One fixed pin turns the rod of a clamp cylinder by running in a track on it. Please design it; we need 3,000 a year.

All radii are from the rod's axis. The track is 8.13 mm wide where it must locate and 8.25 mm elsewhere. Its floor lies at 7 mm, its corners have a 1.5 mm radius, and its flanks end at 11.8 mm. The track is hardened. During assembly the pin must pass over a 15.95 mm journal.

The pin stands in an aluminium cover. A 10 mm bore runs in from the outside, at 19.96 mm, to a ledge at 13.7 mm, with an 8.2 mm hole onward. Air at up to 1.5 MPa must not escape past the pin.

At steady rod speed, the load is up to about 150 N. A swing jammed in the steep part of the track brings 1,520 N.

The jam decides the material. The pin touches 3.3 mm of flank, and 1,520 N there means about 2.1 GPa of contact pressure. That needs a fully hard steel, so the pin is turned from 100Cr6, hardened, and ground on tip and head.

The tip is 8 mm across, which leaves 0.13 mm in the locating track. It ends 8.2 mm from the axis, clear of the journal and above most of the corner radius. Its shoulder sits on the ledge, only 3.5 mm from the middle of the load. At the shoulder, a jam then bends the tip with 5.3 N m on 50 mm³, or 106 MPa.

The head is 10.04 mm for a press fit and stops below the cover's surface. A groove with a 7.6 mm root splits it into two lands and holds a 1.5 mm O-ring against the air. Both lands start with a 20 degree lead-in, so they don't shave the aluminium.

The part in FreeCAD (millimetres):

```python
"""Guide pin, standing on its tip: Z = 0 lies 8.2 mm from the rod's axis, and Z points outward."""

import FreeCAD as App
import Part
from FreeCAD import Vector
from math import radians, sqrt, tan

PIN_PRESS = 0.04
EDGE = 0.3
LEAD_ANGLE = 20
CORD_DEPTH = 1.2
CORD_GROOVE = 2.1
PIN_TIP = 8
PIN_HEAD = 10
PIN_TIP_R = 8.2  # these three from the cylinder's axis; the tip passes over the journal
PIN_SEAT_R = 13.7
PIN_TOP_R = 19.3
PIN_RING_FROM = 1.8
PIN_LEAD_RISE = EDGE * tan(radians(LEAD_ANGLE))


head, seat, top = PIN_HEAD + PIN_PRESS, PIN_SEAT_R - PIN_TIP_R, PIN_TOP_R - PIN_TIP_R
root = PIN_HEAD - 2 * CORD_DEPTH
groove_from = seat + PIN_RING_FROM
groove_to = groove_from + CORD_GROOVE

# Half section as (radius, height), from the tip up the axis and down the outside
corners = [
    (PIN_TIP / 2 - EDGE, 0),
    (0, 0),
    (0, top),
    (head / 2 - EDGE, top),
    (head / 2, top - EDGE),
    # Lead-ins, so that neither land shaves its aluminium seat
    (head / 2, groove_to + EDGE),
    (head / 2 - PIN_LEAD_RISE, groove_to),
    (root / 2, groove_to),
    (root / 2, groove_from),
    (head / 2, groove_from),
    (head / 2, seat + EDGE),
    (head / 2 - PIN_LEAD_RISE, seat),
    (PIN_TIP / 2, seat),
    (PIN_TIP / 2, EDGE),
]
outline = Part.makePolygon([Vector(r, 0, z) for r, z in corners])

# Rounded rim of the tip
tip_round = Part.Arc(
    Vector(PIN_TIP / 2, 0, EDGE),
    Vector(PIN_TIP / 2 - EDGE + EDGE / sqrt(2), 0, EDGE - EDGE / sqrt(2)),
    Vector(PIN_TIP / 2 - EDGE, 0, 0),
).toShape()

section = Part.Face(Part.Wire(outline.Edges + [tip_round]))
pin = section.revolve(Vector(0, 0, 0), Vector(0, 0, 1), 360)

result = pin
Part.show(result)
```
